Half of an open shell that holds a wearer's arm socket and closes round it when a lace is tightened. Origin: middle of the wrist face; y to the fingers; angles from the back of the hand toward the thumb. This half faces 55 degrees.

1. Inside: the socket's skin from the wearer's scan, radius 26 at y -35 to about 75 x 70 mm at y -225, with a bead 1.2 high at y -238 to -241.
2. Wrist end: four 2.9 mm tapping screws at y -39.5, at ±27 and ±60 degrees from the middle.
3. The free end moves up to 3 mm inward, together with the socket's elbow end, a slit cup that closes under it. The other half must not touch.
4. Muscle sensor: 22 x 38 mm at 42 degrees, y -200, floating; its spring's M2 screws are 48 apart.
5. Lace dial at 92 degrees, y -161, screws 35 apart; 0.8 mm lace.
6. Cover: two rubber-held pins at y -47, 14 apart.
7. Light, but passes 40 N along the arm. 300 a year, each different.
8. Leave room for the socket's ridge, 3 x 8 mm at 55 degrees, y -167; the post on the socket's wrist section for the cover's fastening pad, 20.8 x 10.8 mm at 55 degrees, y -146.4; the wiring window, 24 mm wide at -35 degrees, y -50 to -110; and the crook of the bent elbow, near 150 degrees, behind y -232. The sensor's cable, 2.1 mm wide, is guided at -21 degrees from y -114 to -150.

Each frame follows one wearer's scan, which rules out any tool. It is printed in PA12 powder, and that also gives the curved lace guides, with their 2 mm bores, in the same piece.

The shell is 2.25 mm thick and lies 0.25 mm off the socket's skin. It is screwed at the wrist end only, so the rest can bend inward as the lace shortens. Round the screws it is 1 mm thicker. Its edge stops 4 mm short of the middle plane, which leaves room to close.

Triangular openings with struts of about 3 mm take out weight. They keep clear of the sensor, the dial, the guides and the screws, and of the slot for the socket's ridge. An opening at 38 degrees, y -163, would leave a web of only about 1 mm where the socket's twist bears. It lies 17 degrees from the ridge, so the ridge's keep-out in `lattice` is 18 degrees and leaves it out. The sensor's window has 0.6 mm all round, so the sensor floats freely.

The lace turns in guides of 6 mm radius instead of over edges. A groove with a raised rim takes the socket's bead and keeps the socket from sliding out.

The model, in build123d:

```python
"""Right frame."""

import math
from bisect import bisect
from functools import cache
from build123d import *

SUB = Mode.SUBTRACT
INSERT_D = 3
INSERT_L = 4
LARGE_CLEAR = 3.2
LARGE_SEAT = 6.2
SUNK_PILOT = 1.4
SOCKET = ((-258, -21.5, 41.5, -30, 30, 2, 2, 0), (-251, -22.5, 41.5, -30.3, 30.3, 2, 2, 0), (-242, -26, 43.5, -32.5, 32.5, 2, 2, 0), (-225, -32, 43, -35, 35, 2, 2, 0),
          (-200, -34.5, 39, -35.5, 35.5, 2, 2, 0), (-172, -32, 33.5, -32.5, 32.5, 2, 2, 0),
          *((y, -r, r, -r, r, 2, 2, 0) for y, r in ((-160, 30.7), (-152, 29.8), (-130, 28.7), (-80, 27.2), (-34, 26.1))))  # follows the wearer's limb
SEAM_ANGLE = -35  # of the covers' seam
CROOK = 150  # angle of the elbow's crook, which is up when the elbow is bent
FACING = {"right": SEAM_ANGLE + 90, "left": SEAM_ANGLE + 270}
JUNCTION_Z = 17.5
WINDOW_W, WINDOW_Y = 24, (-110, -50)
FLUTES = 12
BEAD_Y, BEAD_H, RIDGE_Y = (-241, -238), 1.2, -167
SCOOP_Y, SCOOP = -258, (21, 26)  # relief for the bent elbow in frames and covers: half width, depth
DOOR_W = 25
DOOR_Y = (-139, -64.3)
CATCH = (-58, 20.4)
FRAME_GAP, FRAME_T, FRAME_Y, FRAME_SPLIT = 0.2, 2.3, (-244, -35), 4  # the lace bends each frame up to 3 mm in on the slit cup
FRAME_SCREWS, FRAME_SCREW_Y, FRAME_SCREW_R = (-60, -27, 27, 60), -39.5, 28
FRAME_BAND, FRAME_BAND_Y = 1, -49  # a frame is this much thicker round its screws
LATTICE_Y, LATTICE_ROWS, LATTICE_PITCH, LATTICE_STEP, STRUT = -56, 11, 16, 17, 3.2
PUSH_PINS = (-7, 7)
PUSH_PIN_Y = -47
GROMMET_SEAT = 28
GROMMET = (6, 5, 8, 1)
LOCK_PAD, LOCK_PAD_Y, LOCK_PAD_Z = (20, 10, 1.6), -146.4, 29.2  # on posts of the wrist section, so that the frames close under covers that stay put
MUSCLE_ANGLE, MUSCLE_Y = {"right": 42, "left": 244}, -200
DIAL_ANGLE = 92
DIAL_Y = -161
DIAL_NECK = 22
DIAL_SEAT = 5.4
DIAL_EARS = 17.5
LACE_LIFT = 3.7
LACE_BEND = 6
LACE_GUIDE = (4.2, 2)
PER_DEGREE = 0.63
LACES = (((108, -176), (108, -190), (166, -190), (166, -214), (116, -214)),
         ((76, -176), (76, -231), (-54, -231), (-54, -196), (-6, -196)))  # angle and y of each corner; they pass behind the sensor and end in a knot
CHANNELS = {"right": ((51, -178), (51, -160), (-21, -160), (-21, -113)), "left": ((254, -178), (254, -160), (311, -160), (311, -113))}  # sensor cables
CHANNEL_Y, CHANNEL_L = -132, 36
SENSOR = (22, 38)
SENSOR_SINK = 4.2
STRAP_Z = 12.3
STRAP_SCREW_Y = 24
STRAP_PAD = 7


@cache
def smoothed(rows, count=240):
    """Rows at even steps, on curves that pass through the given ones and never overshoot them."""
    steps = [math.hypot(b[0] - a[0], max(abs(v - u) for u, v in zip(a[1:5], b[1:5]))) for a, b in zip(rows, rows[1:])]
    rates = [[(v - u) / h for u, v in zip(a, b)] for a, b, h in zip(rows, rows[1:], steps)]
    slopes = [rates[0], *([2 * p * q / (p + q) if p * q > 0 else 0 for p, q in zip(a, b)] for a, b in zip(rates, rates[1:])), rates[-1]]
    out = []
    for i in range(count):
        s, k = i * sum(steps) / (count - 1), 0
        while k < len(steps) - 1 and s > steps[k]:
            s, k = s - steps[k], k + 1
        t, h = s / steps[k], steps[k]
        out.append([(1 + 2 * t) * (1 - t) ** 2 * a + t * (1 - t) ** 2 * h * p + t * t * (3 - 2 * t) * b + t * t * (t - 1) * h * q
                    for a, b, p, q in zip(rows[k], rows[k + 1], slopes[k], slopes[k + 1])])
    return out


def row_at(rows, y, wall=0.0):
    """The row at y, moved in by wall."""
    fine = smoothed(rows)
    k = min(max(bisect([r[0] for r in fine], y) - 1, 0), len(fine) - 2)
    rates = [(v - u) / (fine[k + 1][0] - fine[k][0]) for u, v in zip(fine[k], fine[k + 1])]
    row = [u + rate * (y - fine[k][0]) for u, rate in zip(fine[k], rates)]
    for i in range(1, 5):
        row[i] += wall * min(math.hypot(1, rates[i]), 1.5) * (1 if i % 2 else -1)
    return row


def section(row, flute=0.0):
    """The outline of a row; flute: depth of the lengthwise flutes."""
    y, x0, x1, z0, z1, above, below, mid = row
    count, edges = (3 * FLUTES if flute else 12), []
    for high, power in ((z1 - mid, above), (z0 - mid, below)):
        points = []
        for k in range(count + 1):
            c, s = math.cos(t := k * math.pi / count), abs(math.sin(t))
            full, dip = (abs(c) ** power + s ** power) ** (-1 / power), flute * (1 - math.cos(FLUTES * t)) / 2
            points.append(Vector((x0 + x1) / 2 + ((x1 - x0) / 2 * full - dip) * c, y, mid + (high * full - math.copysign(dip, high)) * s))
        edges.append(Edge.make_spline(points, [Vector(0, 0, way * high * math.pi / count) for way in (1, -1)], parameters=list(range(count + 1)), scale=False))
    return Wire(edges)


@cache
def body(rows, wall=0.0, y0=None, y1=None, count=14):
    """The smooth solid through the rows from y0 to y1, moved in by wall."""
    y0, y1 = rows[0][0] if y0 is None else y0, rows[-1][0] if y1 is None else y1
    ys = [r[0] for r in smoothed(rows)]

    def place(y):
        k = min(max(bisect(ys, y) - 1, 0), len(ys) - 2)
        return k + (y - ys[k]) / (ys[k + 1] - ys[k])

    def station(p):
        k = min(max(int(p), 0), len(ys) - 2)
        return ys[k] + (p - k) * (ys[k + 1] - ys[k])

    return Solid.make_loft([section(row_at(rows, station(place(y0) + (place(y1) - place(y0)) * i / (count - 1)), wall)) for i in range(count)])


def on_skin(rows, y, angle, wall=0.0):
    """The point of the skin at y that lies at this angle from the middle of the section."""
    _, x0, x1, z0, z1, above, below, mid = row_at(rows, y, wall)
    s, c = math.sin(math.radians(angle)), math.cos(math.radians(angle))
    high, power = (z1 - mid, above) if c >= 0 else (mid - z0, below)
    r = (abs(2 * s / (x1 - x0)) ** power + abs(c / high) ** power) ** (-1 / power)
    return Vector((x0 + x1) / 2 + r * s, y, mid + r * c)


def spot(rows, y, angle, wall=0.0):
    """The plane that touches the skin there: x round the arm, y along it, z outward."""
    around = on_skin(rows, y, angle + 2, wall) - on_skin(rows, y, angle - 2, wall)
    along = on_skin(rows, y + 3, angle, wall) - on_skin(rows, y - 3, angle, wall)
    return Plane(on_skin(rows, y, angle, wall), around, around.cross(along))


def outward(angle):
    return Vector(math.sin(math.radians(angle)), 0, math.cos(math.radians(angle)))


def radial(angle, y=0.0, r=0.0):
    """The plane at radius r from the arm's axis that faces outward at this angle, with y along the arm."""
    return Plane(outward(angle) * r + Vector(0, y, 0), outward(angle + 90), outward(angle))


def slab(x, y, z):
    """The block between two values of each of x, y and z."""
    return Solid.make_box(x[1] - x[0], y[1] - y[0], z[1] - z[0], Plane((x[0], y[0], z[0])))


def rod(d, start, end):
    way = Vector(end) - Vector(start)
    return Solid.make_cylinder(d / 2, way.length, Plane(start, z_dir=way))


def prism(plane, points, low, high):
    """A polygon of the plane, drawn out from low to high along its normal."""
    return Solid.extrude(Face(Wire.make_polygon([plane.from_local_coords((u, v, low)) for u, v in points])), plane.z_dir * (high - low))


def turned(points, axis=Axis.Z):
    """A profile of (radius, position) turned about the z or the y axis."""
    return Solid.revolve(Face(Wire.make_polygon([Vector(r, 0, 0) + axis.direction * h for r, h in points])), 360, axis)


def both(width):
    return -width / 2, width / 2


def bay():
    return radial(FACING["left"])


def grommet_places(side):
    return [radial(FACING[side], PUSH_PIN_Y, GROMMET_SEAT).location * Pos(x, 0, 0) for x in PUSH_PINS]


def junction_window(grow):
    with BuildPart() as window:
        with BuildSketch(radial(SEAM_ANGLE, sum(WINDOW_Y) / 2, JUNCTION_Z - 3)):
            RectangleRounded(WINDOW_W + 2 * grow, WINDOW_Y[1] - WINDOW_Y[0] + 2 * grow, 4)
        extrude(amount=25)
    return window.part


def lock_pad_place(side):
    return radial(FACING[side], LOCK_PAD_Y, LOCK_PAD_Z)


def round_lock_pad(side, grow, z):
    return lock_pad_place(side) * slab(both(LOCK_PAD[0] + 2 * grow), both(LOCK_PAD[1] + 2 * grow), z)


def sensor_place(side):
    return spot(SOCKET, MUSCLE_Y, MUSCLE_ANGLE[side]).offset(-SENSOR_SINK)


def sensor_window(side, play):
    with BuildPart() as window:
        with BuildSketch(sensor_place(side).offset(-6)):
            RectangleRounded(SENSOR[0] + 2 * play, SENSOR[1] + 2 * play, 5 + play)
        extrude(amount=20)
    return window.part


def scoop(grow):
    with BuildPart() as relief:
        with BuildSketch(radial(SEAM_ANGLE + 180, SCOOP_Y, 15).moved(Location((8, 0, 0)))):
            Ellipse(SCOOP[0] + grow, SCOOP[1] + grow)
        extrude(amount=50)
    return relief.part


def lace_bends(corners):
    """For each corner of a lace: its angle and y, and the plane of its guide, in which the lace turns about the origin from +x to +y."""
    bends = []
    for before, corner, after in zip(corners, corners[1:], corners[2:]):
        coming, going = (Vector((b[0] - a[0]) * PER_DEGREE, b[1] - a[1]).normalized() for a, b in ((before, corner), (corner, after)))
        shift = (going - coming) * LACE_BEND * (1 - math.sqrt(0.5))
        plane = spot(SOCKET, corner[1] + shift.Y, corner[0] + shift.X / PER_DEGREE, -LACE_LIFT)
        along = lambda way: plane.x_dir * way.X + plane.y_dir * way.Y
        bends.append((corner, Plane(plane.origin + along(going - coming) * LACE_BEND * math.sqrt(0.5), along(-going), along(-going).cross(along(coming)))))
    return bends


def lace_guides(side, d):
    """The curved guides on a frame, the eyes that a long run passes and those that hold the knots, as solids of this diameter."""
    mine = lambda angle: outward(angle).dot(outward(FACING[side])) > 0
    elbow = Solid.revolve(Face(Wire.make_circle(d / 2, Plane.XZ.shift_origin((LACE_BEND, 0, 0)))), 90, Axis.Z)
    long = 4 + LACE_GUIDE[0] - d
    eyes = [spot(SOCKET, y, angle, -LACE_LIFT) * rod(d, (-long / 2, 0, 0), (long / 2, 0, 0)) for angle, y in lace_eyes() if mine(angle)]
    return eyes + [plane * elbow for corners in LACES for (angle, _), plane in lace_bends(corners) if mine(angle)]


def lace_eyes():
    return [corners[-1] for corners in LACES] + [(angle, LACES[1][1][1]) for angle in (20, -14)]


def dial_place():
    return spot(SOCKET, DIAL_Y, DIAL_ANGLE, -DIAL_SEAT)


def lattice(side):
    """The triangular openings of a frame, clear of all that is fixed to it."""
    facing = FACING[side]
    busy = [(MUSCLE_ANGLE[side], MUSCLE_Y, 32, 34), (CROOK, SCOOP_Y, 60, SCOOP[1] + 24), (facing, RIDGE_Y, 18, 12), (facing, LOCK_PAD_Y, 60, 15), (SEAM_ANGLE, sum(WINDOW_Y) / 2, 45, 40),
            *((a, y, 18, 15) for a, y in [*lace_eyes(), *(corner for corners in LACES for corner in corners[1:-1])]),
            (DIAL_ANGLE, DIAL_Y, 30, 27) if side == "right" else (facing, sum(DOOR_Y) / 2, 42, 55)]
    holes = []
    for row in range(LATTICE_ROWS):
        y0 = LATTICE_Y - row * LATTICE_PITCH
        for k in range(-3, 4):
            a, (tip, foot) = facing + k * LATTICE_STEP, (y0, y0 - LATTICE_PITCH)[::1 if (row + k) % 2 else -1]
            y = (tip + 2 * foot) / 3
            if not any(abs((a - b + 180) % 360 - 180) < wide and abs(y - v) < long for b, v, wide, long in busy):
                plane = spot(SOCKET, y, a)
                corners = [plane.to_local_coords(on_skin(SOCKET, v, b)) for b, v in ((a, tip), (a - LATTICE_STEP, foot), (a + LATTICE_STEP, foot))]
                holes.append(prism(plane, [(c.X * (f := 1 - 1.5 * STRUT / LATTICE_PITCH), c.Y * f) for c in corners], -3, 6))
    return holes


def beside(side, edge):
    """All that lies behind the edge of a frame or cover; edge: (height toward that side, y), from the wrist to the elbow."""
    out = outward(FACING[side])
    return prism(Plane((0, 0, 0), out, out.cross(Vector(0, 1, 0))), [*edge, (-90, edge[-1][1]), (-90, edge[0][1])], -80, 80)


side = "right"

facing, outer = FACING[side], -FRAME_GAP - FRAME_T
middle = lambda y: sum(row_at(SOCKET, y)[1:3]) / 2 * outward(facing).X
with BuildPart() as frame:
    add(body(SOCKET, outer, *FRAME_Y, 36))
    add(body(SOCKET, outer - BEAD_H, BEAD_Y[0] - 1.8, BEAD_Y[1] + 1.8, 3))  # rim round the bead's groove
    add(body(SOCKET, outer - FRAME_BAND, FRAME_BAND_Y, FRAME_Y[1] - 0.6, 3))
    for y in (-STRAP_SCREW_Y, STRAP_SCREW_Y):
        add(sensor_place(side) * rod(STRAP_PAD, (0, y, 0), (0, y, STRAP_Z)))
    add(lace_guides(side, LACE_GUIDE[0]))
    add(lace_guides(side, LACE_GUIDE[1]), mode=SUB)
    add([place * rod(GROMMET[2] + 1, (0, 0, 0), (0, 0, -5)) for place in grommet_places(side)])
    if side == "right":
        with BuildSketch(dial_place()):
            Circle(DIAL_NECK / 2)
            SlotOverall(2 * DIAL_EARS + 6, 7, rotation=90)
        extrude(amount=-9)
    for wall in (-1.7, 1.7):  # channel of the sensor's cable
        add(spot(SOCKET, CHANNEL_Y, CHANNELS[side][-1][0], outer) * slab(sorted((wall * 0.7, wall * 1.3)), both(CHANNEL_L), (-1, 1.5)))
    add(body(SOCKET, -FRAME_GAP - 0.05, FRAME_Y[0] - 1, FRAME_Y[1] + 1, 40), mode=SUB)
    add(body(SOCKET, -BEAD_H - FRAME_GAP, BEAD_Y[0] - 0.3, BEAD_Y[1] + 0.3, 2), mode=SUB)
    add(beside(side, [(middle(y) + FRAME_SPLIT, y) for y in (-30, -160, -205, -250)]), mode=SUB)
    cuts = [scoop(5), sensor_window(side, 0.6), junction_window(0.5), round_lock_pad(side, 1.2, (-10, 10)), radial(facing, RIDGE_Y) * slab(both(3.4), both(8.4), (20, 45))]
    cuts += [sensor_place(side) * rod(INSERT_D, (0, y, STRAP_Z), (0, y, STRAP_Z - INSERT_L - 1)) for y in (-STRAP_SCREW_Y, STRAP_SCREW_Y)]
    cuts += [place * turned([(0, 3), (GROMMET[2] / 2 + 0.3, 3), (GROMMET[2] / 2 + 0.3, 0), (GROMMET[0] / 2 + 0.05, 0), (GROMMET[0] / 2 + 0.05, -8), (0, -8)]) for place in grommet_places(side)]
    cuts += [radial(facing + a, FRAME_SCREW_Y, FRAME_SCREW_R) * turned([(0, 3), (LARGE_SEAT / 2, 3), (LARGE_SEAT / 2, 0), (LARGE_CLEAR / 2, 0), (LARGE_CLEAR / 2, -4), (0, -4)]) for a in FRAME_SCREWS]
    if side == "right":
        cuts += [dial_place() * rod(SUNK_PILOT, (0, y, 1), (0, y, -8)) for y in (-DIAL_EARS, DIAL_EARS)]
        cuts.append(dial_place() * slab(both(DIAL_NECK + 1), both(2 * DIAL_EARS + 7), (0, 5)))
    else:
        cuts.append(bay() * slab(both(DOOR_W + 2), (DOOR_Y[0] - 2, CATCH[0] + 4.5), (10, 40)))
    add(cuts, mode=SUB)
    add(lattice(side), mode=SUB)

result = frame.part
```
